The nozzle is the lowest part of a moxa burner, close to the client's skin. Staff take it off by hand after each stick, with the ash tray in it. 200 a year.

Heights are from the mouth, upward.
- Socket in the burner: 88.6 mm bore from 30 mm up; a 2.5 mm floor, then a groove of 94.6 mm from 32.5 to 35.3 mm. The floor has three openings of 22°, 120° apart; a turn of 30° locks. A sprung ball, 2.5 mm across, presses down from the groove's roof at 43.3 mm radius, 30° on from the middle of an opening, the way that the nozzle turns to lock.
- Sensor stalks inside fill up to 83.4 mm across, and reach down to 7 mm.
- The ash tray hangs by three M2.5 screws on a 78 mm circle, seated at 4 mm.
- A guard disc, 72 by 1.5 mm, closes the mouth flush. It gets warm and must lose its heat here.

It must work in any of the three positions.

Aluminium spreads the guard's heat over the whole ring and is light to handle. The shape is round, so 6061-T6 tube is turned, and only the lugs need milling.

The wall is 2 mm, between an 84 mm bore that clears the stalks and an outside of 88 mm, with 0.3 mm of play in the socket. At the mouth a ledge narrows the opening to 66 mm. It is 4 mm thick where the tray's screws are threaded, and has a recess of 72.2 by 1.5 mm for the guard. The outer edge toward the skin is rounded by 3 mm.

At the top a 2.5 mm flange of 94 mm is milled away but for three lugs, about 12 mm wide at their tips, which pass the 22° openings easily. Each lug has a shallow dimple at 43.3 mm radius, so the ball clicks in whichever way round the nozzle goes.

CAD program (FreeCAD, mm):

```python
"""Nozzle."""

import math
import FreeCAD as App
import Part
from FreeCAD import Vector

BOND = 0.05


class Ring:
    """A ring of screws."""

    def __init__(self, pcd, count, m, start=0):
        self.pcd = pcd
        self.count = count
        self.m = m
        self.start = start

    def points(self, z=0):
        return [polar(self.pcd / 2, self.start + 360 * k / self.count, z) for k in range(self.count)]


HEAD_WALL = 2.5
SLAB_BOTTOM = -124
NOZZLE_MOUTH = -154
NOZZLE_D, NOZZLE_EDGE = 88, 3
NOZZLE_TOP, NOZZLE_BORE, NOZZLE_OPENING, NOZZLE_LEDGE = -119, 84, 66, 4
GUARD_D = 72
GUARD_T = 1.5
LUGS = Ring(94, 3, 0)
LUG_ANGLE = 11
LUG_CUTTER = 6
DETENT_R = 43.3
DETENT_DIMPLE = 2
TRAY_SCREWS = Ring(78, 3, 2.5, 25)
UP = Vector(0, 0, 1)
DOWN = Vector(0, 0, -1)


def polar(r, angle, z=0):
    return Vector(r * math.cos(math.radians(angle)), r * math.sin(math.radians(angle)), z)


def turned(profile):
    """The solid of a half section, given as (diameter, z)."""
    points = [Vector(d / 2, 0, z) for d, z in profile]
    return Part.Face(Part.makePolygon(points + points[:1])).revolve(Vector(0, 0, 0), UP, 360)


HEAD_FLOOR = SLAB_BOTTOM + HEAD_WALL
TRAY_Z = NOZZLE_MOUTH + NOZZLE_LEDGE


def nozzle_profile():
    seat, floor = GUARD_D + 4 * BOND, NOZZLE_MOUTH + GUARD_T
    return [(NOZZLE_OPENING, floor), (seat, floor), (seat, NOZZLE_MOUTH + 0.3), (seat + 0.6, NOZZLE_MOUTH), (NOZZLE_D, NOZZLE_MOUTH), (NOZZLE_D, HEAD_FLOOR), (LUGS.pcd, HEAD_FLOOR),
            (LUGS.pcd, NOZZLE_TOP - 0.4), (LUGS.pcd - 0.8, NOZZLE_TOP), (NOZZLE_BORE + 0.4, NOZZLE_TOP), (NOZZLE_BORE, NOZZLE_TOP - 0.2), (NOZZLE_BORE, TRAY_Z), (NOZZLE_OPENING, TRAY_Z)]


def lug_slots():
    """The arc slots with round ends that leave the lugs between them."""
    r, w = LUGS.pcd / 2, LUG_CUTTER / 2
    start, end = LUG_ANGLE, 120 - LUG_ANGLE
    middle = (start + end) / 2
    inner = [polar(r - w, a, HEAD_FLOOR) for a in (start, middle, end)]
    outer = [polar(r + w, a, HEAD_FLOOR) for a in (start, middle, end)]
    start_tip = polar(r, start, HEAD_FLOOR) - polar(w, start + 90)
    end_tip = polar(r, end, HEAD_FLOOR) + polar(w, end + 90)
    wire = Part.Wire([
        Part.Arc(*outer).toShape(),
        Part.Arc(outer[2], end_tip, inner[2]).toShape(),
        Part.Arc(*reversed(inner)).toShape(),
        Part.Arc(inner[0], start_tip, outer[0]).toShape(),
    ])
    slot = Part.Face(wire).extrude(Vector(0, 0, NOZZLE_TOP - HEAD_FLOOR))
    return [slot.rotated(Vector(0, 0, 0), UP, 360 * k / LUGS.count) for k in range(LUGS.count)]


def nozzle_holes():
    screws = [Part.makeCylinder(TRAY_SCREWS.m / 2, NOZZLE_LEDGE + 2, p, DOWN) for p in TRAY_SCREWS.points(TRAY_Z + 1)]
    dimple = turned([(0, 1), (DETENT_DIMPLE, 1), (DETENT_DIMPLE, -0.15), (0, -0.15 - 0.3 * DETENT_DIMPLE)])
    detents = Ring(2 * DETENT_R, LUGS.count, 0)
    return screws + [dimple.translated(p) for p in detents.points(NOZZLE_TOP)]


def make_nozzle():
    """A guard ring that takes up the guard disc's heat. It turns out of its bayonet by hand, and brings the ash tray with it. z points up, and the mouth is at z = -154."""
    nozzle = turned(nozzle_profile())
    edge = [e for e in nozzle.Edges if isinstance(e.Curve, Part.Circle)
            and abs(e.Curve.Center.z - NOZZLE_MOUTH) < 1e-3 and abs(e.Curve.Radius - NOZZLE_D / 2) < 1e-3]
    nozzle = nozzle.makeFillet(NOZZLE_EDGE, edge)
    nozzle = nozzle.cut(lug_slots())
    return nozzle.cut(nozzle_holes())


result = make_nozzle()
Part.show(result)
```
